A tipping can cradle is held by a sprung pin that the operator pulls by a knob. This piece holds the pin's body beside the cradle.

Datum: the can's axis, at the pin's height.
- Backbone: a stainless flange 1.5 mm thick. Its rear face is 8.5 mm behind the axis and is flat from 39.5 to 63 mm to the right. From 12 mm below the pin downward the flange is cut back: it ends at 61 mm there, and at 60 mm 10 mm lower.
- Pin: axis crosswise, 30 mm behind the datum. Body with an M10 × 1 thread 7.5 mm long, hexagon outside and a 5 mm thick nut inside. The pin reaches 12.5 mm from the hexagon's seat and draws back 5 mm.
- Cradle wall: from 33.5 to 35 mm to the right. The pin must pass through it at full diameter (its last 1 mm is tapered) and clear it when drawn.
- Load: 50 N on the pin at the cradle wall, fore and aft.
- Paint, solvent and rain.
- 300 a year.

The pin's reach sets the position. With the hexagon seated 45 mm to the right, the tip stands at 32.5 mm: full diameter through the cradle wall, and 2.5 mm clear of it when drawn. In 2 mm sheet the nut then fits inside, with 3 mm left to the cradle.

So the bracket is an angle with one fold. One leg, 44 mm high, lies on the backbone's flange and is welded there. The other runs back past the pin. Stainless 304 welds to the flange and stands paint and solvent.

The pin's load acts about 10 mm beside the sheet, so 50 N bends it by 500 N mm. The weakest section is at the 10.2 mm hole, where 18.5 mm of width remains: 500 / 12.3 = 41 MPa. The leg tapers behind the flange and is rounded at its end, near the operator's hand. Two 3 mm holes take the pins of a welding jig, since a shifted bracket would miss the cradle's hole.

CAD program (FreeCAD, mm):

```python
"""Lock bracket."""

import math

import FreeCAD as App
import Part
from FreeCAD import Vector

SHEET_T = 1.5
STOUT_T = 2
FLANGE_X = -7
FLANGE_Y = 66
LOCK_X = -30
LOCK_Y = 43


def folded(end_x, end_y, corner_x, corner_y, thickness):
    """The section of a sheet folded at this outer corner, with an inside radius of one thickness."""
    cx, cy = corner_x - 2 * thickness, corner_y - 2 * thickness

    def bend(radius):
        d = radius * math.sqrt(0.5)
        return Part.Arc(Vector(cx + radius, cy), Vector(cx + d, cy + d), Vector(cx, cy + radius)).toShape()

    def line(a, b):
        return Part.LineSegment(Vector(*a), Vector(*b)).toShape()

    inner_x, inner_y = corner_x - thickness, corner_y - thickness
    return Part.Face(Part.Wire([
        line((corner_x, end_y), (corner_x, cy)),
        bend(2 * thickness),
        line((cx, corner_y), (end_x, corner_y)),
        line((end_x, corner_y), (end_x, inner_y)),
        line((end_x, inner_y), (cx, inner_y)),
        bend(thickness),
        line((inner_x, cy), (inner_x, end_y)),
        line((inner_x, end_y), (corner_x, end_y)),
    ]))


def both_sides(points):
    return [*points, *[(x, -y) for x, y in reversed(points)]]


t, x = STOUT_T, FLANGE_X - SHEET_T
end_x, end_y = LOCK_X - 12, -FLANGE_Y + 7

section = folded(end_x, end_y, x, -LOCK_Y, t)
section.translate(Vector(0, 0, -22))
bracket = section.extrude(Vector(0, 0, 44))

points = [Vector(px, -FLANGE_Y, pz) for px, pz in both_sides([(x, 22), (x - 9, 22), (end_x, 7)])]
outline = Part.Face(Part.makePolygon(points + points[:1])).extrude(Vector(0, FLANGE_Y, 0))
corners = [e for e in outline.Edges
           if abs(e.CenterOfMass.x - end_x) < 0.01 and e.BoundBox.YLength > 1]
outline = outline.makeFillet(8, corners)
outline = outline.cut(Part.makeCylinder(10.2 / 2, FLANGE_Y, Vector(LOCK_X, -FLANGE_Y, 0), Vector(0, 1, 0)))
bracket = bracket.common(outline)

corners = [e for e in bracket.Edges
           if abs(e.CenterOfMass.y - end_y) < 0.01 and abs(abs(e.CenterOfMass.z) - 22) < 0.01]
bracket = bracket.makeFillet(4, corners)

for side in (1, -1):  # for the pins of the welding jig
    bracket = bracket.cut(
        Part.makeCylinder(1.5, 2 * t, Vector(x - 1.5 * t, -FLANGE_Y + 12, side * 15), Vector(1, 0, 0)))

result = bracket
Part.show(result)
```
